A small coreless motor drives a toy's propeller through one pair of gears; this is the gear on the motor. Measure from the motor's front face along its shaft.

- Shaft: 1.0 mm thick, plain, standing out 5 mm. The pinion must stay on without glue.
- Floor under the motor: 1 mm thick, with a 4.8 mm hole. The pinion goes in through it, already on the shaft.
- Mating gear: PA6, 25 teeth, module 0.4, 20°, profile shift -0.6, tip radius 5.18 mm, 6.4 mm between centres. It lies from 1.75 to 5.7 mm and can sink 0.3 mm further away.
- Duty: 46,400 rpm at 0.73 mN m for 7 minutes at a time; 2.5 mN m when the propeller is blocked.

Only a trace of grease, some dust. We use 300,000 a year.

The distance of 6.4 mm at module 0.4 leaves 32 teeth for the pair, so the pinion has 7. So few would be undercut at the root; a profile shift of +0.6 prevents that and matches the gear's -0.6. With a tip diameter of 3.9 mm it passes the 4.8 mm hole.

The tooth force is 0.73 / 1.4 = 0.5 N running and 1.8 N blocked. Acetal bears that, slides well on PA6 with little grease, and moulds accurately at this size.

It is 3.5 mm long and sits flush with the shaft's end, from 1.5 to 5 mm, so 3.25 mm of tooth engage. The hole is square, 0.9 mm across flats. The shaft crushes the flats and the corners take up the plastic, which spares the thin hub the stretch of a round press fit. A lead-in at one end starts the shaft.

CAD program (FreeCAD, mm):

```python
"""Pinion. z = 0 is its outer end, flush with the shaft's end 5 mm from the motor's front face; z runs toward the motor, so the lead-in faces it."""

import math

import FreeCAD as App
import Part
from FreeCAD import Vector

LEAD_IN = 0.3
CRUSH = 0.1  # interference of the small press fits, twice what their core pins scatter
MOTOR_SHAFT = 1.0
MOTOR_AT = 217
MODULE = 0.4
PINION_TEETH = 7
SHIFT = 0.6
BACKLASH = 0.08
PINION_TIP_R = 1.95
PINION_W = 3.5


def polar(r, degrees):
    return Vector(r * math.cos(math.radians(degrees)), r * math.sin(math.radians(degrees)), 0)


def gripping_bore(d, mouth, end, lead_in=LEAD_IN):
    """A square hole whose flats a shaft of diameter d crushes; the corners take the plastic, so the hub isn't stretched."""
    way = math.copysign(1, end - mouth)
    side = d - CRUSH
    r = d / 2 - CRUSH
    hole = Part.makeBox(side, side, abs(end - mouth), Vector(-side / 2, -side / 2, min(mouth, end)))
    cone = Part.makeCone(r, r + lead_in, lead_in, Vector(0, 0, mouth + way * lead_in), Vector(0, 0, -way))
    return hole.fuse(cone).removeSplitter()


def gear_outline(teeth, shift, tip_r, first):
    """Involute teeth of 20 degrees; the first tooth points at the bearing first."""
    pitch_r, pressure = MODULE * teeth / 2, math.radians(20)
    base_r, root_r = pitch_r * math.cos(pressure), pitch_r - MODULE * (1.35 - shift)
    thickness = MODULE * (math.pi / 2 + 2 * shift * math.tan(pressure)) - BACKLASH / 2

    def half_angle(r):
        roll = math.acos(min(base_r / r, 1))
        return math.degrees(thickness / (2 * pitch_r) + math.tan(pressure) - pressure - math.tan(roll) + roll)

    def spline(points):
        curve = Part.BSplineCurve()
        curve.interpolate(points)
        return curve.toShape()

    radii = [root_r + (tip_r - root_r) * k / 5 for k in range(6)]
    edges = []
    for k in range(teeth):
        at = first + 360 * k / teeth
        rising, falling = ([polar(r, at + side * half_angle(r)) for r in radii] for side in (-1, 1))
        next_root = polar(root_r, at + 360 / teeth - half_angle(root_r))
        edges += [
            spline(rising),
            Part.Arc(rising[-1], polar(tip_r, at), falling[-1]).toShape(),
            spline(falling[::-1]),
            Part.Arc(falling[0], polar(root_r, at + 180 / teeth), next_root).toShape(),
        ]
    return Part.Face(Part.Wire(edges))


def make_pinion():
    pinion = gear_outline(PINION_TEETH, SHIFT, PINION_TIP_R, MOTOR_AT + 180).extrude(Vector(0, 0, PINION_W))
    return pinion.cut(gripping_bore(MOTOR_SHAFT, PINION_W, 0))


result = make_pinion()
Part.show(result)
```
